A shin cuff must stand in front of the wearer's leg at a depth the therapist can set. This bracket carries it from the inner face of an exoskeleton's knee housing. Take that face as datum, with the origin on the leg link's centre line. The housing has four M5 threads, 16 mm up and down and 38 mm fore and aft of the origin. Between them runs the sliding link, 36 mm wide and standing 6 mm proud; it must stay free. The cuff's arm and a separate stop slide fore and aft and are pinned by M4 screws parallel to the link, between 60 and 90 mm ahead. The arm's eye takes 28 mm of the bar's length, and the stop behind it 11 mm. The cuff pulls or pushes fore and aft with up to 776 N, 74 mm inward of the face. Its strap passes 14.7 mm inward of the face. Left and right legs together need 100 a year.

The pull acts well inward of the bracket, so it bends it more than it pulls it. From the middle of the bar the lever is 68.5 mm: 776 x 0.0685 = 53 N m. The bar is 18 x 11 mm. At a pin hole that gives about 155 MPa, plus 6 MPa of direct pull.

The plate, 50 x 92 mm, bridges the link with a channel 36.6 mm wide and 6.2 mm deep, which leaves 4.8 mm of metal. If the whole moment crossed that bridge, it would see 277 MPa. 6061 would be at its yield there, so I choose 7075.

Four 4.2 mm holes, 10 mm apart, set the depth. Arm and stop need 28 / 2 + 11 / 2 = 19.5 mm between their screws, so the arm sits two holes ahead of the stop. That leaves it two depths, 80 and 90 mm; without the stop it can also use the hole at 70 mm. The bar ends 98 mm ahead, 8 mm past the last hole. The screw pattern is symmetric, so the bracket turned end for end serves the other leg. It is milled from plate, and the cross holes are drilled in a jig. The screws are countersunk to stay clear of the strap.

The model, in FreeCAD:

```python
"""Shin bracket."""

import FreeCAD as App
import Part
from FreeCAD import Vector


def pairs(xs, y):
    return [(x, way * y) for x in xs for way in (1, -1)]


CLEAR = {3: 3.4, 4: 4.5, 5: 5.5, 6: 6.6}
SINK = 2.24  # ISO 10642 head, in diameters
POD_END = 258
BELLY_Z = -10
LINK_W = 36
LINK_T = 16
LINK_PLAY = 0.3
LINK_ROOM = 0.2  # gap between the link and the floor of the channel
SMALL_R = 3.5
CAP_Z = -21
MOUNT_L = 50
MOUNT_W = 92
MOUNT_SCREWS = pairs([-16, 16], 38)
BAR_W = 18
BAR_END = 98
BAR_HOLES = (60, 70, 80, 90)
PIN_HOLE = 4.2


def panel(length, width, radius, z0, z1, y=0):
    """A plate with rounded corners, centred on (0, y)."""
    box = Part.makeBox(length, width, z1 - z0, Vector(-length / 2, y - width / 2, z0))
    corners = [e for e in box.Edges if e.BoundBox.ZLength > z1 - z0 - 0.01]
    return box.makeFillet(radius, corners)


def holes(shape, points, direction, diameter, depth):
    return shape.cut([Part.makeCylinder(diameter / 2, depth, p, direction) for p in points])


def countersunk(shape, points, size, depth):
    inward = Vector(0, 0, 1)
    shape = holes(shape, points, inward, CLEAR[size], depth)
    return shape.cut([Part.makeCone(SINK * size / 2, size / 2, (SINK - 1) * size / 2, p, inward) for p in points])


def saddle(plate, screws, face=CAP_Z, room=LINK_ROOM):
    """A plate on the housing's inner face that bridges the link."""
    width = LINK_W + 2 * LINK_PLAY
    floor = -LINK_T - room
    channel = Part.makeBox(2 * POD_END, width, BELLY_Z - floor, Vector(-POD_END, -width / 2, floor))
    return countersunk(plate.cut(channel), [Vector(x, y, face) for x, y in screws], 5, BELLY_Z - face)


BAR_Z = (CAP_Z + BELLY_Z) / 2


def make_shin_bracket():
    """Its bar points forward, along -Y; turned end for end it serves the other leg. Z is outward, and the housing's face lies at Z = -10."""
    mount = panel(MOUNT_L, MOUNT_W, 8, CAP_Z, BELLY_Z)
    bar = panel(BAR_W, BAR_END, 2, CAP_Z, BELLY_Z, -BAR_END / 2)
    plate = mount.fuse(bar).removeSplitter()
    roots = [
        e for e in plate.Edges
        if e.BoundBox.ZLength > BELLY_Z - CAP_Z - 0.01
        and abs(e.CenterOfMass.y + MOUNT_W / 2) < 0.01
        and abs(abs(e.CenterOfMass.x) - BAR_W / 2) < 0.01
    ]
    plate = plate.makeFillet(SMALL_R, roots)
    part = saddle(plate, MOUNT_SCREWS)
    pins = [Vector(-BAR_W / 2, -y, BAR_Z) for y in BAR_HOLES]
    return holes(part, pins, Vector(1, 0, 0), PIN_HOLE, BAR_W)


result = make_shin_bracket()
Part.show(result)
```
